A cargo robot's closed hull needs its floor and both ends, 300 a year. Measured from the ground below the robot's middle (x across, y rearward), side plates close it at x ±357 and a top plate lies at z 407. The floor must be flat from y -385 to 395 for power parts and a 26 kg battery, leave 180 mm of ground clearance, and stay low enough for a stack 191 mm high under a lid at z 412. Both ends stay within y ±685. Four shelf posts stand on 6 mm studs at x ±165, y -272 and -155, and each chain case drains at x ±290, y 0, through an M12 weld nut that a screw plug closes. The front takes fittings of 20, 8, 24 and 12 mm at x -265, -205, -155 and -30, the 24 mm one with M5 screws 33 mm to either side. The rear takes 22 mm at x 0 and 12 mm at x 100 and ±160. It meets mud, stones and hosing.

Floor and ends are one 3 mm S235 sheet, laser-cut and folded, so the only long seams are those to the side plates and the top plate. The blank is about 1,250 x 714 mm with six bends, all the same way, at an inside radius of 4 mm.

The underside lies at z 215. That clears the ground by more than the 180 mm asked, and the 191 mm stack on the floor at 218 ends 3 mm under the lid. Each end rises by a bevel, so it rides up on a stone instead of butting it, then by a steep lower face, and then by an upper face that leans back 26°.

The fittings sit in the middle of that upper face, which is 63 mm high. Even the 24.5 mm hole stays about 17 mm from the bend, so folding doesn't pull it oval. Panel holes are 0.5 mm over their fittings. All holes are cut in the flat.

Each drain's weld nut sits under the floor, welded all round over a 13 mm hole. On top of the floor it would stand 10 mm high and hold back that depth of water in the chain case. Nut and plug head are the hull's lowest points: they reach 13 mm down and still leave 202 mm of ground clearance. The model has only the drain holes; the weld nuts are pieces of their own.

The part in FreeCAD (millimetres):

```python
"""Tub. Floor and both ends, folded from one sheet."""

import FreeCAD as App
import Part
from FreeCAD import Vector

HULL_X, FLOOR_Z, TOP_Z = 360, 215, 410  # half width, underside, top
SHEET, BEND_R = 3, 4
SIDE_X, FLOOR_TOP, EAVE_Z = HULL_X - SHEET, FLOOR_Z + SHEET, TOP_Z - SHEET  # inner faces
NOSE = [(400, FLOOR_Z), (450, 255), (478, 350), (450, EAVE_Z)]  # outer corners (y, z); the rear end repeats the front
SOCKET_X, LAMP_X, ISOLATOR_X, LEAD_X = -265, -205, -155, -30  # along the front face
SOCKET_D = 20
LAMP_D = 8
ISOLATOR_D = 24
ISOLATOR_SCREWS = 66
GLAND_D = 12
PANEL_PLAY = 0.5  # round the fittings in their holes
STOP_X = 0
STOP_D = 22
VENT_X = -100  # along the rear face, seen from behind: its x runs against the robot's, so this hole lies at x 100
RELEASE_X = 160
DRAIN_X, WELD_NUT_HOLE = 290, 13  # one drain in each chain case; its nut is welded under the floor, so that no water stands
CLEAR = {3: 3.4, 4: 4.5, 5: 5.5, 6: 6.6, 8: 9, 10: 11, 12: 13.5, 16: 17.5}  # clearance holes by screw
PILLAR_X = 165
PILLARS_Y = (-272, -155)
FLOOR_STUD = 6


def row(pitch, count, middle=0):
    return [middle + pitch * (k - (count - 1) / 2) for k in range(count)]


def nose_face(k, way):
    """The middle of the face between corners k and k + 1 of the front (-1) or rear (1) end: z outward, y up the slope."""
    (y0, z0), (y1, z1) = NOSE[k : k + 2]
    x_dir = Vector(-way, 0, 0)
    z_dir = Vector(0, way * (z1 - z0), y0 - y1).normalize()
    turn = App.Rotation(x_dir, z_dir.cross(x_dir), z_dir, "ZXY")
    return App.Placement(Vector(0, way * (y0 + y1) / 2, (z0 + z1) / 2), turn)


FRONT_FACE, REAR_FACE = nose_face(2, -1), nose_face(2, 1)
TUB_LINE = [(-y, z) for y, z in NOSE[::-1]] + NOSE
PILLARS = [(way * PILLAR_X, y) for way in (1, -1) for y in PILLARS_Y]


def bent_strip(corners, t, r):
    """The section of a sheet whose outside runs anticlockwise through the corners."""
    points = [Vector(0, y, z) for y, z in corners]
    inward = [Vector(1, 0, 0).cross(b - a).normalize() for a, b in zip(points, points[1:])]
    edges, ends = [], []
    for radius, depth in ((r + t, 0), (r, t)):  # outside, inside
        first = points[0] + inward[0] * depth
        last = points[-1] + inward[-1] * depth
        at = first
        for corner, m, n in zip(points[1:-1], inward, inward[1:]):
            middle = (m + n).normalize()
            centre = corner + middle * ((r + t) / middle.dot(m))
            start, end = centre - m * radius, centre - n * radius
            edges.append(Part.LineSegment(at, start).toShape())
            edges.append(Part.Arc(start, centre - middle * radius, end).toShape())
            at = end
        edges.append(Part.LineSegment(at, last).toShape())
        ends.append((first, last))
    for outer, inner in zip(*ends):
        edges.append(Part.LineSegment(outer, inner).toShape())
    return Part.Face(Part.Wire(Part.sortEdges(edges)[0]))


def hole(face, x, y, d):
    """A cutter through the sheet below the given face."""
    cutter = Part.makeCylinder(d / 2, SHEET + 2, Vector(x, y, -SHEET - 1))
    return cutter.transformed(face.toMatrix())


section = bent_strip(TUB_LINE, SHEET, BEND_R)
section.translate(Vector(-SIDE_X, 0, 0))
tub = section.extrude(Vector(2 * SIDE_X, 0, 0))

holes = []
for x, d in ((SOCKET_X, SOCKET_D), (LAMP_X, LAMP_D), (ISOLATOR_X, ISOLATOR_D), (LEAD_X, GLAND_D)):
    holes.append(hole(FRONT_FACE, x, 0, d + PANEL_PLAY))
for x in row(ISOLATOR_SCREWS, 2, ISOLATOR_X):
    holes.append(hole(FRONT_FACE, x, 0, CLEAR[5]))
for x, d in ((STOP_X, STOP_D), (VENT_X, GLAND_D), (-RELEASE_X, GLAND_D), (RELEASE_X, GLAND_D)):
    holes.append(hole(REAR_FACE, x, 0, d + PANEL_PLAY))
floor = App.Placement(Vector(0, 0, FLOOR_TOP), App.Rotation())
for x in (-DRAIN_X, DRAIN_X):
    holes.append(hole(floor, x, 0, WELD_NUT_HOLE))
for x, y in PILLARS:
    holes.append(hole(floor, x, y, FLOOR_STUD))

result = tub.cut(holes)
Part.show(result)
```
